- One of two plates that squeeze a wet mop up to 180 mm wide. Water must run off through it.
- Datum: its pivot axis, a fixed 15 mm tube at its foot.
- Drive: a 14 mm rod, parallel to the pivot and 150 mm above it, pushes the plate forward through about 15 degrees.
- Side plates: 200 mm apart; it swings between them.
- The opposite jaw's face stands 22 mm in front of the datum when shut, and a mop must be squeezed to 20 mm or less.
- Behind the datum plane: 25 mm free.
- Above: when the jaws are shut, the hand lever lies across the plate, 165 mm above the datum at the plate's back.
- Below: the trough's floor, 18 mm under the datum.
- Load: 2,000 N from the mop, spread between pivot and rod, which puts 1,000 N on the rod.
- 50,000 squeezes in water and detergent; 5,000 plates a year.

The load bends the plate between pivot and rod: 2,000 N x 150 mm / 8 = 37.5 Nm. A solid plate that bears this would be heavy and slow to cool, so it is a 3 mm face with 2 mm ribs behind it, 23 mm deep in all. The ribs' rear edges then see about 12 MPa, which glass-filled PP bears for long use.

The face stands 11 mm in front of the pivot axis, so the jaws can shut to about 11 mm. The plate is 198 mm wide, which leaves 1 mm at each side. It ends 162 mm above the pivot axis, 3 mm short of the lever, and 12 mm below the axis, clear of the floor.

The ribs form 27 pockets, open at the back. Each has a 5 mm slot through the face, so that water leaves all over it.

Tube and rod pass through round holes in the end walls and lie in notches of the ribs between. The rod pushes against the bottoms of the notches, so every upright rib takes a share. The notches open to the back, in the mould's direction, and only the end holes need slides.

At the tube the notches leave little more than the face. 5 mm above the tube's axis the load still bends the plate with 2,000 N x 5 mm x 145 mm / (2 x 150 mm) = 4.8 Nm. Face and rib stubs have a section modulus of about 210 mm³ there, so they see up to about 23 MPa if the end walls give no help behind the tube. Glass-filled PP breaks at about 70 MPa and bears this in short squeezes, but it is the plate's weakest place.

The part in CadQuery (millimetres):

```python
"""Rear jaw. It stands up x from its pivot on the y axis, and presses toward -z."""

import cadquery as cq

WALL = 3
RIB = 2
ROOT = 0.8
DRAFT = 1
PLAY = 0.3
ROD = 14
PIVOT_HOLE = 15.5
REAR_JAW = 150
REAR_TOP = 162
JAW_W, JAW_FACE, JAW_BACK, JAW_FOOT = 198, 11, 12, 12
JAW_ROWS, JAW_COLUMNS, JAW_SLOT, JAW_END = 3, 9, 5, 4


def drafted(sketch, x, z0, z1, angle=DRAFT):
    """The sketch extruded from z0 to z1, narrowing by the mould's draft."""
    return cq.Workplane("XY", origin=(x, 0, z0)).placeSketch(sketch).extrude(z1 - z0, taper=angle)


arm = REAR_JAW
top = REAR_TOP

long, middle = JAW_FOOT + top, (top - JAW_FOOT) / 2
dx, dy = (long - 2 * WALL + RIB) / JAW_ROWS, (JAW_W - 2 * JAW_END + RIB) / JAW_COLUMNS
plate = cq.Sketch().rect(long, JAW_W).vertices().fillet(4).reset()
cell = cq.Sketch().rect(dx - RIB, dy - RIB).vertices().fillet(1.5).reset()

pocket = drafted(cell, 0, JAW_BACK, WALL - JAW_FACE, 0.6).faces("<Z").edges().fillet(ROOT)
slot = cq.Workplane("XY", origin=(0, 0, -JAW_FACE)).slot2D(dx - 12, JAW_SLOT).extrude(WALL)
pocket = pocket.union(slot)

part = drafted(plate, middle, JAW_BACK, -JAW_FACE).faces("<Z").edges().fillet(2)
for x, r in ((0, PIVOT_HOLE / 2), (arm, (ROD + PLAY) / 2)):  # the rods bear in the end walls and in notches of the ribs
    bore = cq.Workplane("XZ").center(x, 0).circle(r).extrude(JAW_W, both=True)
    notch = (
        cq.Workplane("XZ")
        .polyline([(x - r, 0), (x + r, 0), (x + r + 0.35, JAW_BACK), (x - r - 0.35, JAW_BACK)])
        .close()
        .extrude(JAW_W / 2 - JAW_END - 5, both=True)
    )
    part = part.cut(bore).cut(notch)

pockets = (
    cq.Workplane("XY")
    .center(middle, 0)
    .rarray(dx, dy, JAW_ROWS, JAW_COLUMNS)
    .eachpoint(lambda loc: pocket.val().moved(loc))
)
result = part.cut(pockets)
```
